A floor-cleaning robot has a swivelling front caster that owners pull out from below to remove hair. We need the bearing between its steel stem and the PC-ABS chassis. Heights are from the chassis roof that the bearing seats against, up positive.

1. The stem is 5 mm across and turns endlessly, unlubricated, in dust and some damp.
2. The chassis sleeve rises to +15.5. Its bore narrows from 10.8 mm at 0 to 10.1 mm at the top. Two opposite slits, 1.6 mm wide, run from the top down to +2, so that it can spread.
3. The caster's thrust face, 9 mm across, bears at −1.5. A retaining clip on the stem starts at +18.5 and must not rub while the robot stands on the floor.
4. Loads: 37 N upward, and 29 N sideways at 26 mm below the roof.
5. The bearing stays in when the robot is lifted, and comes out with the caster at a firm pull, without tools.
6. 1,000,000 a year.

Steel has to turn dry in this bearing, and the bearing has to snap in and out, so I mould it in acetal, which is slippery and springy. A flange 14 mm across and 1.5 mm thick takes the upward load: 37 N on the 43 mm² under the thrust face is 0.9 MPa.

The shank tapers from 10.7 to 10.0 mm and follows the sleeve with 0.05 mm a side. Above the sleeve stands a bead of 10.7 mm. It enters the 10.8 mm mouth freely and first touches about 2 mm up, where the slits begin, so it spreads only the part that can give. Its underside slopes at 30 degrees to the axis, which lets it release at a pull.

The bearing ends at +18, 0.5 mm below the clip. Its bore widens from 5.1 to 5.5 mm so that the core draws; the price is a little tilt of the stem. The mould parts at the flange, and two slides free the bead.

The model, in CadQuery:

```python
"""Caster bush. Its bead snaps over the slit sleeve of the chassis, and lets go at a firm pull. z is measured up from the floor; the chassis roof, the brief's zero, lies at 30.5."""

import math
import cadquery as cq

DRAFT = 0.6
LEAN = math.tan(math.radians(DRAFT))
CASTER_ROOF = 30.5
SLEEVE_TOP = 46
SWIVEL_D, SWIVEL_Z, SWIVEL_FLANGE, SWIVEL_BEAD = 10, (29, 48.5), 14, 0.35  # the bush; it pulls out from below with the caster
SLEEVE_MOUTH = 10.8
STEM_D = 5


(z0, z1), r, bore = SWIVEL_Z, SWIVEL_D / 2, STEM_D / 2 + 0.05
bead = [(r, SLEEVE_TOP), (r + SWIVEL_BEAD, SLEEVE_TOP + 0.6), (r - 0.3, z1)]
bush = (
    cq.Workplane("XZ")
    .polyline([
        (bore, z0),
        (SWIVEL_FLANGE / 2, z0),
        (SWIVEL_FLANGE / 2, CASTER_ROOF),
        (SLEEVE_MOUTH / 2 - 0.05, CASTER_ROOF),
        *bead,
        (bore + (z1 - z0) * LEAN, z1),
    ])
    .close()
    .revolve(360, (0, 0), (0, 1))
)

result = bush
```
